We need the piece that carries the pan servo of a small teaching robot, 200 a year. Datum: the pan axis, x to the rear, y to the right, z = 0 on the tops of two upright struts.

The struts stand at y = ±60. Their top edges are 5 mm wide, run from x = -19 to 22, and have a 2.0 mm hole, 8 deep, at x = 0.

The servo comes up from below. Its case is 40.4 x 20, its upright corners rounded to 1 mm, with the long side across the robot, from y = -30.3 to 10.1. Its lugs are 2.5 thick and have holes at x = ±5, y = -34.85 and 14.65.

The servo carries 0.32 kg, of which 0.1 kg may sit 68.5 mm off the axis, and stalls at 0.4 N m. Moving parts above come down to z = 6. Indoor use; pupils assemble it with a screwdriver.

The piece bridges 120 mm between the struts and holds a servo by its lugs. One flat plate does both, routed from 5 mm PVC, which leaves 1 mm under the moving parts.

The load is small. About 3.6 N with the servo, at mid-span, gives 108 N mm, and the off-centre 0.1 kg adds some 34. Beside the window about 48 mm of width remains, so the stress is 142 / (48 x 25 / 6) = 0.7 MPa.

The window is 40.9 x 20.5, a quarter of a millimetre free on each side, with corners of 1.6 radius for the cutter and a 0.4 lead-in underneath, where the servo enters. Four 2.0 pilots go right through, so 2.5 mm lug screws can grip the full thickness.

One countersunk screw a side is enough: the pan stall puts 0.4 / 0.12 = 3.3 N across each, and the 41 mm long strut tops stop the plate from rocking. The front and rear edges are bowed, from 52 mm deep at the ends to 73 in the middle.

The model, in build123d:

```python
"""Roof."""

from functools import cache
from build123d import *

SHEET = 5  # yellow PVC
LEAD_IN = 0.4
SIDES = (-1, 1)  # left, right
SCREW_CLEAR, SCREW_SINK = 2.7, 5.0  # countersunk plate screw 2.5
PILOT = 2.0
SERVO_L = 40.4
SERVO_W = 20
SERVO_AXIS = 10.1  # from the nearer end
SERVO_MID = SERVO_AXIS - SERVO_L / 2
LUG_HOLES = [(SERVO_MID + i * 49.5 / 2, j * 5) for i in SIDES for j in SIDES]
WINDOW_L, WINDOW_W, WINDOW_R = SERVO_L + 0.5, SERVO_W + 0.5, 1.6
STRUT_Y = 60
ROOF_HALF, ROOF_END, ROOF_MID = 64.5, 26, 36.5
ROOF_SCREWS = [(0, s * STRUT_Y) for s in SIDES]
ROOF_PILOTS = [(y, x) for x, y in LUG_HOLES]


def holes(points, d, z=SHEET, depth=None):
    with Locations(*[(x, y, z) for x, y in points]):
        Hole(d / 2, depth)


def countersinks(points, d=SCREW_CLEAR, sink=SCREW_SINK, below=False):
    with Locations(*[Location((x, y, 0 if below else SHEET), (180 * below, 0, 0)) for x, y in points]):
        CounterSinkHole(d / 2, sink / 2, counter_sink_angle=90)


def openings(plate, face, least):
    """The edges of the openings in a plate's upper (-1) or lower (0) face that are wider than least."""
    wires = plate.faces().filter_by(Plane.XY).sort_by(Axis.Z)[face].inner_wires()
    return [e for w in wires if min(w.bounding_box().size.X, w.bounding_box().size.Y) > least for e in w.edges()]


def bowed(half, end, mid):
    """Outline of the plate: straight ends, bowed front and back."""
    with BuildSketch() as outline:
        with BuildLine():
            for s in SIDES:
                ThreePointArc((s * end, -half), (s * mid, 0), (s * end, half))
                Line((-end, s * half), (end, s * half))
        make_face()
    return outline.sketch


@cache
def make_roof():
    with BuildPart() as roof:
        extrude(bowed(ROOF_HALF, ROOF_END, ROOF_MID), amount=SHEET, dir=(0, 0, 1))
        with BuildSketch():  # seat of the pan servo
            with Locations((0, SERVO_MID)):
                RectangleRounded(WINDOW_W, WINDOW_L, WINDOW_R)
        extrude(amount=SHEET, mode=Mode.SUBTRACT)
        chamfer(openings(roof, 0, SHEET), LEAD_IN)
        holes(ROOF_PILOTS, PILOT)
        countersinks(ROOF_SCREWS)
    return roof.part


result = make_roof()
```
